A turning seam on a robot arm needs something between its two halves that keeps card dust out and lets them rub without wear or grease.

Take the middle of the seam as zero. On one side the housing ends at 7.5 mm; it is Ø151 outside, with a Ø145 mouth 3 mm deep, and a Ø142 gear behind that. On the other side a clamp, Ø148, ends at 5.5 mm. A rubber band is stretched over the clamp: Ø151 outside, free bore Ø146.2, its edge at 6.5 mm. Clamp and band turn together against the housing, up to 360° each way at 120°/s. There is no room for screws, and the ring must not come out while the seam is closed. The yearly need is 8,000.

At 120°/s the rim slides at 2.1 × 75 = 157 mm/s, dry and against rubber. PTFE suits that, and at this size I turn it from tube.

The section has three steps. A spigot, Ø144.93 and 2.7 mm deep, slips into the housing's mouth. A flange, Ø150.4 and 0.9 thick, fills the gap between housing and band with 0.1 mm to spare. A Ø148.4 step reaches 0.7 mm under the band's edge. The band's free bore is smaller than that, but the clamp holds it open at Ø148, and an edge 1.5 mm thick that overhangs by only 1 mm stays at that size. A step of Ø147.8 would miss the band by (148 - 147.8) / 2 = 0.1 mm all round, and fine dust could get in. So the step is 0.4 mm larger than the clamp: it lifts the band's edge by 0.2 mm all round, and the rubber is stretched over it and rubs on it. A 0.3 mm chamfer brings the step's front edge down to Ø147.8, just under the clamp's size, so that the band climbs it when it is slid on.

Nothing fastens the ring. The clamp's face is 0.3 mm away and the spigot is 2.7 deep, so it can't leave the mouth until the seam is opened. The bore is Ø142.4, clear of the gear.

The part in build123d (millimetres):

```python
"""Large wear ring."""

import math
from types import SimpleNamespace as Sizes
from build123d import *

SLIP = 0.07
BREAK = 0.3
WALL = 4
BAND_T, WEAR_LIP, WEAR_LAP, WEAR_DEPTH, WEAR_WALL = 1.5, 1, 0.7, 3, 1.5  # flat ring; wear ring: seen, under the band, in the mouth
AIR_GAP = 0.5
SNAP_PLAY = 0.1
SNAP_ROOM = 2.5
WASHER_T, STAR_T, FLAT_DEPTH, ENCODER_T, ENCODER_W = 1, 2, 0.8, 2, 3  # brake stack
SPRING_PILOT = 1
OUTPUT_RING_T = 2.5
PLATE_T = 3
PILLAR_H = 8
BOARD_T = 1.6
READER_T = 1
POLE_PAIRS = 32
LID_INSET = 9
LID_SINK = 4.9
LID_FLOOR = 2


def joint_sizes(**given):
    """A joint's sizes, with its stack worked out along z from the output seam toward the lid; the port faces +x."""
    j = Sizes(**given)
    j.r = j.d / 2
    j.under_band = j.d - 2 * BAND_T
    j.mouth = j.band / 2 + WEAR_LIP
    j.face = 0 if j.clamped else -j.band / 2
    j.spline_top = j.gear_z + j.spline_w
    j.roller_top = j.spline_top + j.roller_w
    j.gear_top = j.roller_top + j.brim_w
    j.web_z = j.gear_top + 1 + j.bearing.w
    j.bearing_z = j.web_z - j.bearing.w
    j.groove_z = j.bearing_z - j.snap_ring.t - SNAP_PLAY
    j.seal_top = j.bearing_z - SNAP_ROOM
    j.web_top = j.web_z + j.web
    j.core_z = j.web_z - j.coil_recess + 1 + j.end_turns
    j.collar_z = max(j.core_z - 2, j.web_z + 1)
    j.core_top = j.core_z + j.stack
    j.ceiling = j.core_top + j.end_turns + 1
    j.brake_z = j.ceiling + j.bearing.w + 3.5
    j.star_z = j.brake_z + 2 * WASHER_T
    j.plate_z = j.star_z + STAR_T + 1
    j.lock_z = j.star_z + STAR_T + 2 * WASHER_T + j.spring.fitted
    j.stop_z = j.lock_z + SPRING_PILOT
    j.thread = j.brake_seat - 2
    j.flats = j.brake_seat - 2 * FLAT_DEPTH
    j.board_z = j.plate_z + PLATE_T + PILLAR_H
    j.encoder_z = j.board_z - READER_T - AIR_GAP - ENCODER_T
    j.ring_z = j.board_z - READER_T - j.reader.gap - OUTPUT_RING_T
    j.lid_pillar = round(j.top - LID_SINK - LID_FLOOR - j.board_z - BOARD_T)
    j.pillar_r = j.r - LID_INSET
    j.deck_r = j.r - WALL - 1.3
    j.land = j.wall - 0.5
    j.rib_r = j.r - (2.5 if j.clamped else 3)  # the ribs end well outside the lid's milled mouth, or inside it, and leave no fin
    j.guard_r = j.stator_d / 2 - 0.7
    j.pin_r = j.lock_d / 2 + 7.5
    j.stator_pin_z = j.web_top + 5
    j.dowel_angle = j.gear_start + 165
    j.tube_d = j.tube_seal[0]
    j.track_bore, j.track_top = j.support.bore, j.gear_z + j.track_w
    j.hub_thread, j.hub_d = j.support.bore + 1, j.support.bore + 3
    j.board_top = j.board_z + BOARD_T
    j.cap_bore = j.tube_bore - 1
    j.cap_screw_r, j.cap_peg_r = j.support.d / 2 + 3.2, j.support.d / 2 + 2.2
    j.spanner_r = (j.thread + j.output_ring_d + 1) / 4
    j.tracks = (j.lock_d / 2 - ENCODER_W / 2, POLE_PAIRS * j.reader.pole / math.pi - j.reader.apart / 2)
    return j


def sockets(port_power, tube_power, port_bus, tube_bus, motor, brake, tool=None):
    """A drive board's sockets: kind, x, y. A Mega-Fit lies on its side and faces the x axis."""
    return {"J1": port_power, "J2": tube_power, "J3": ("GH 2", *port_bus), "J4": ("GH 2", *tube_bus), "J5": motor, "J6": ("PH 2", *brake),
            **({"J7": ("XH 2", *tool)} if tool else {})}


def bearing(name, bore, d, w, grams):
    return Sizes(name=name, bore=bore, d=d, w=w, grams=grams)


B6808 = bearing("6808", 40, 52, 7, 33)
B6704 = bearing("6704", 20, 27, 4, 6)
LARGE = joint_sizes(
    name="Large", d=151, band=13, port_z=88, port_x=88, top=175, blend=8,
    rim=(8, 29, 42), lid_edge=7, lid_wall=2.6, lid_angles=(30, 90, 150, 210, 270, 330),  # rim: below the lid's top at the port, the side, the back
    wall=WALL, clamped=True, lip=126, neck=118, pilot=86, throat=82, dowel=(5, 10), dowel_r=50,
    frame=32, gear_d=142, gear_pcd=132, spline_d=110, spline_pcd=100, cup_d=82, brim_d=118, o_rings=(86, 121),
    gear_z=11, spline_w=14, roller_w=25, brim_w=4, web=10, hub_w=7, seal_w=5,
    screw=5, gear_screw=45, gear_start=15, output_screw=30,
    spring=Sizes(t=0.8, free=2.15, fitted=1.3),  # 520 N: the star slips at 4.1 Nm, 413 Nm at the joint
    stator_d=110, stator_bore=66, stack=32, end_turns=8, coil_recess=0, rotor_seat=45, cam_seat=38, shaft_bore=29, brake_seat=36, lock_d=54,
    bearing=B6808, support=B6704, tube_bore=17, tube_seal=(25, 32, 4), lead_angle=120, brake_angle=240,
    snap_ring=Sizes(groove=39, t=1.5, wide=2.3), track_w=17,  # WR 40 and IR 20 x 25 x 17
    output_ring_d=44.5, reader=Sizes(name="iC-MU200", pole=2, apart=4, size=7, gap=0.5),
    rated=281, peak=433, speed=120, motor="3.7 Nm, peak 6 Nm", amps=15, capacitors=6, wire=16,
    bulk=((-26, 2), (-24, 18), (-10, 26), (-62, -6)),  # the DC link's electrolytic capacitors
    sockets=sockets(("Mega-Fit", 40, 33), ("Mega-Fit", 23, -28), (54, 19), (8, -27), ("MR30", -41, 0), (-3, -48)),
    grams=Sizes(spline=460, inner=720, outer=1130, flex=240, wave=370, stator=1050, rotor=380, track=23, snap_ring=3.4))


class Radius(float):
    """On a corner of an outline: a fillet, where a plain number is a chamfer."""


def outline(corners):
    """A closed sketch through corners (x, y) or (x, y, chamfer or Radius)."""
    turning = sum(a[0] * b[1] - a[1] * b[0] for a, b in zip(corners, corners[1:] + corners[:1]))
    with BuildSketch() as sketch:
        Polygon(*[c[:2] for c in corners[::1 if turning > 0 else -1]], align=None)
        for x, y, size in (c for c in corners if len(c) == 3):
            corner = sketch.vertices().sort_by_distance((x, y, 0))[0]
            (fillet if isinstance(size, Radius) else chamfer)(corner, size)
    return sketch.sketch


def section(corners):
    """Half the section of a round piece, from corners (diameter, z), ready to revolve about z."""
    return Plane.XZ * outline([(c[0] / 2, *c[1:]) for c in corners])


def wear_ring_section(j):
    """It slips into the housing's mouth, and the closed seam keeps it there. The band climbs its chamfered step and rubs on it."""
    bore, seat, edge = j.gear_d + 0.4, j.gear_d + 2 * WEAR_WALL - SLIP, j.band / 2
    return [(bore, edge - WEAR_LAP), (j.under_band + 0.4, edge - WEAR_LAP, BREAK), (j.under_band + 0.4, edge + 0.1), (j.d - 0.6, edge + 0.1), (j.d - 0.6, j.mouth),
            (seat, j.mouth), (seat, j.mouth + WEAR_DEPTH - 0.3, BREAK), (bore, j.mouth + WEAR_DEPTH - 0.3)]


j = LARGE
corners = wear_ring_section(j)

with BuildPart() as piece:
    revolve(section(corners))

result = piece.part
```
